To hang a carton gripper on a robot, this plate joins a tool face (six M8 on a 100 mm circle, an 8 mm dowel at 50 mm radius, and a loose 63 mm centring ring that stands 6 mm proud and can sink 0.5 mm deeper into its recess) to two parallel T-slot bars below. The bars are 40 mm wide, run 145 mm to each side of the tool's axis and take M8 slot nuts; between them an air cylinder lies only 2.5 mm below their top faces. Gripper and carton weigh 85 kg and add 300 N m of tilting in a fast swing, three small lines must be clipped to one long edge 79 mm from the middle, and 60 plates a year are wanted.

Two bolt patterns in parallel planes call for a flat plate. I saw it from 6061-T6 bar and mill it to 330 x 150 x 25 mm; 330 mm just covers both bars.

Each bar takes half the weight and its share of the tilting: 420 + 300 / 0.29 = 1,450 N. At the flange screws, 102 mm inboard, two counterbores leave 120 mm of width, and the stress is about 1,450 x 102 / 12,500 = 12 MPa. Strength does not set the thickness. The 25 mm holds the ring's seat, a 12 mm deep dowel hole and sunk screw heads, and it keeps the gripper stiff.

The flange screws enter from below. Their heads lie in 9 mm counterbores, 1 mm under the surface, because the cylinder is so close. Four M8 at ±55 mm clamp the bars from above.

An M5 thread in the edge takes the clip. The rims are chamfered 0.4 mm for the hands that lift it. The four upright corner edges, each 25 mm long, get the same chamfer: left sharp, they can cut those hands.

The model, in OpenSCAD:

```openscad
// Adapter plate.

$fn = 192;
eps = 0.2;

CLEARANCE = 9;     // M8
COUNTERBORE = 15;  // M8
PITCH = 0.8;       // M5
LEAD = 0.5;  // lead-in chamfer
EDGE = 0.4;  // chamfer on the machined edges that a hand meets

function polar(r, angle) = [r * cos(angle), r * sin(angle)];
function ring(across, count, start = 0) =
    [for (k = [0 : count - 1]) polar(across / 2, start + 360 * k / count)];
function grid(xs, ys) = [for (x = xs, y = ys) [x, y]];

FLANGE_RECESS = 63;
FLANGE_SCREWS = ring(100, 6, 30);
FLANGE_DOWEL = [50, 0];
CLIP_SCREW = [0, -26];
ADAPTER_CLIP = -105;
ADAPTER_SIZE = [330, 150];
ADAPTER_HEIGHT = 25;
ADAPTER_SINK = 6.5;
FLANGE_SINK = 9;
FRAME_X = 145;
ADAPTER_SCREWS = grid([-FRAME_X, FRAME_X], [-55, 55]);
CENTRING_DEPTH = 6;

// The hole tools start at the origin and cut along +z.

// Coarse thread, at its full diameter, with the pilot drill's end below it.
module tapped(size, depth, pitch) {
    r = size / 2;
    pilot = round((size - pitch) * 10) / 20;
    bottom = depth + 2.5 * pitch;
    rotate_extrude()
        polygon([[0, -eps], [r, -eps], [r, depth], [pilot, depth],
                 [pilot, bottom], [0, bottom + pilot / tan(59)]]);
}

module reamed(d, depth) {
    r = d / 2;
    pilot = r - 0.1;
    bottom = depth + 0.5;
    rotate_extrude()
        polygon([[0, -eps], [r, -eps], [r, bottom], [pilot, bottom],
                 [0, bottom + pilot / tan(59)]]);
}

// Flat-bottomed seat with a lead-in.
module bored(d, depth, lead = LEAD) {
    r = d / 2;
    rotate_extrude()
        polygon([[0, -eps], [r + lead, -eps], [r + lead, 0], [r, lead],
                 [r, depth], [0, depth]]);
}

module counterbored(d, depth) {
    translate([0, 0, -eps]) cylinder(d = d, h = depth + eps);
}

// Block with its top at z = 0 and all its edges chamfered.
module chamfered_block(size, c) {
    translate([0, 0, -size[2] / 2])
        hull() {
            cube([size[0], size[1] - 2 * c, size[2] - 2 * c], center = true);
            cube([size[0] - 2 * c, size[1], size[2] - 2 * c], center = true);
            cube([size[0] - 2 * c, size[1] - 2 * c, size[2]], center = true);
        }
}

module adapter_plate() {
    difference() {
        chamfered_block([ADAPTER_SIZE[0], ADAPTER_SIZE[1], ADAPTER_HEIGHT], EDGE);

        // centring ring
        rotate([180, 0, 0]) bored(FLANGE_RECESS, CENTRING_DEPTH);

        // dowel
        translate(FLANGE_DOWEL) rotate([180, 0, 0]) reamed(8, 12);

        // frame screws, sunk from the top
        for (p = ADAPTER_SCREWS) translate(p) {
            translate([0, 0, -ADAPTER_HEIGHT - 1])
                cylinder(d = CLEARANCE, h = ADAPTER_HEIGHT + 2);
            rotate([180, 0, 0]) counterbored(COUNTERBORE, ADAPTER_SINK);
        }

        // flange screws, sunk from below
        for (p = FLANGE_SCREWS) translate(p) {
            translate([0, 0, -ADAPTER_HEIGHT - 1])
                cylinder(d = CLEARANCE, h = ADAPTER_HEIGHT + 2);
            translate([0, 0, -ADAPTER_HEIGHT]) counterbored(COUNTERBORE, FLANGE_SINK);
        }

        // line clip
        translate([ADAPTER_CLIP - CLIP_SCREW[1], ADAPTER_SIZE[1] / 2, -ADAPTER_HEIGHT / 2])
            rotate([90, 0, 0]) tapped(5, 13, PITCH);
    }
}

adapter_plate();
```
